A webbing strap, 50 mm wide and 2 mm thick, holds the user's thigh in an exoskeleton. Its fixed end lies flat on a 5 mm aluminium brace and must be gripped there, yet come off for washing.

The brace has two M4 threads, 18 mm above and below the strap's middle line, and the strap has matching holes. The pull runs along that middle line, at right angles to the line of the screws, and reaches 265 N when the hip drive peaks.

The thigh is on this side. A pad 8 mm thick starts 12.5 mm from the line of the screws, and nothing here may stand as high as the pad. Left and right legs each need one, 50 a year in all.

Screws alone would tear the webbing at its holes, so a plate pinches the strap over its full 50 mm. With about 1 kN in each M4 screw and a friction of 0.2 on both faces, it grips with 800 N, three times the pull. One screw on either side of the line of pull keeps the strap from turning.

The plate is 24 mm wide, which leaves 0.5 mm to the pad. It is 4 mm thick. With the strap that makes 6 mm, so it stays 2 mm below the pad's surface. The screws are countersunk and the corners rounded to 3 mm, for the thigh's sake.

It is cut by laser from 6061 sheet, countersunk in a jig, tumbled to take off sharp edges, and anodised. Above and below are alike, so the same piece fits both legs.

CAD program (FreeCAD, mm):

```python
"""Cuff clamp. Pinches the thigh strap on the brace over its whole width, with a screw either side of the line of pull.
The strap's middle line is at z = 0, the line of the screws at x = 30.5 and the brace's face at y = 20; the thigh is toward +y, the pad toward +x."""

import FreeCAD as App
import Part
from FreeCAD import Vector

Y = Vector(0, 1, 0)
CLEAR = {2: 2.4, 2.5: 2.9, 3: 3.4, 4: 4.5, 5: 5.5, 6: 6.6}
BOSS_W = 30
BRACE_H = 50
BRACE_T = 5
CUFF_SCREWS = [(30.5, z) for z in (-18, 18)]
BRACE_FACE, CUFF_CLAMP_W, CUFF_CLAMP_T = BOSS_W / 2 + BRACE_T, 24, 4
WEB_T = 2


def countersunk(at, along, m, depth):
    head = 2.24 * m
    sink = (head - CLEAR[m]) / 2
    cone = Part.makeCone(head / 2, CLEAR[m] / 2, sink, at, along)
    hole = Part.makeCylinder(CLEAR[m] / 2, depth - sink, at + along * sink, along)
    return cone.fuse(hole)


x, y = CUFF_SCREWS[0][0], BRACE_FACE + WEB_T
clamp = Part.makeBox(CUFF_CLAMP_W, CUFF_CLAMP_T, BRACE_H, Vector(x - CUFF_CLAMP_W / 2, y, -BRACE_H / 2))
clamp = clamp.makeFillet(3, [e for e in clamp.Edges if e.BoundBox.YLength > CUFF_CLAMP_T / 2])
for _, z in CUFF_SCREWS:
    clamp = clamp.cut(countersunk(Vector(x, y + CUFF_CLAMP_T, z), -Y, 4, CUFF_CLAMP_T))

result = clamp
Part.show(result)
```
